The trigger of a spray gun draws the paint needle back by pushing on a collar; please design that collar. Its front face is the datum.

The needle is 3 mm stainless rod, with a band ground to 3.03 mm from 0.5 to 9 mm behind the datum. The trigger pushes on the front face through a web with a 4.2 mm wide slot, in which the needle lies. The needle's return spring, 6.5 mm outside and 4.9 inside, bears 36.5 mm behind the datum. The collar moves back 3.95 mm, partly inside a 7.5 mm bore that it shouldn't rub, as needle seat and packing do the guiding.

When the needle is against its stop, a hard squeeze puts about 290 N on the collar, and the needle must not slip in it. Air and some paint mist around. We build 20,000 a year.

A step this large can't sensibly be turned on a slender 3 mm needle, so the collar is a separate brass sleeve, turned, reamed and pressed on, then held by friction alone. It is nickel plated.

The reamed 3 mm bore grips 8 mm of the ground band with 0.03 mm of interference. Even at a modest 50 MPa of contact pressure and friction of 0.1 it holds 50 x π x 3 x 8 x 0.1 = 377 N, against the 290 N asked for. Behind the grip the bore opens to 4.5 mm, so the needle presses in over a short length only.

Outside it is 7.1 mm. That leaves 0.2 mm all round in the 7.5 mm bore, and 1.25 mm of flat face on each side of the trigger's slot. The rear end is a flat ring from 4.5 to 6.7 mm, which carries the whole end of the spring.

The part in FreeCAD (millimetres):

```python
"""Needle collar."""

from math import radians, tan

import FreeCAD as App
import Part
from FreeCAD import Vector

DRILL_POINT = 118  # the angle that the tool leaves

NEEDLE_D = 3
COLLAR_L = 36.5
COLLAR_GRIP = 9
COLLAR_D = 7.1
CHAMFER = 0.2
DRILL_D = 4.5

bottom = Vector(0, 0, -COLLAR_L)

# Collar with the needle's bore right through
collar = Part.makeCylinder(COLLAR_D / 2, COLLAR_L, bottom)
rims = [e for e in collar.Edges if isinstance(e.Curve, Part.Circle)]
collar = collar.makeChamfer(CHAMFER, rims)
collar = collar.cut(Part.makeCylinder(NEEDLE_D / 2, COLLAR_L, bottom))

# Wider hole drilled from the bottom, up to the grip
point = DRILL_D / 2 / tan(radians(DRILL_POINT / 2))
drill = Part.makeCylinder(DRILL_D / 2, COLLAR_L - COLLAR_GRIP, bottom).fuse(
    Part.makeCone(DRILL_D / 2, 0, point, Vector(0, 0, -COLLAR_GRIP))
)

result = collar.cut(drill).removeSplitter()
Part.show(result)
```
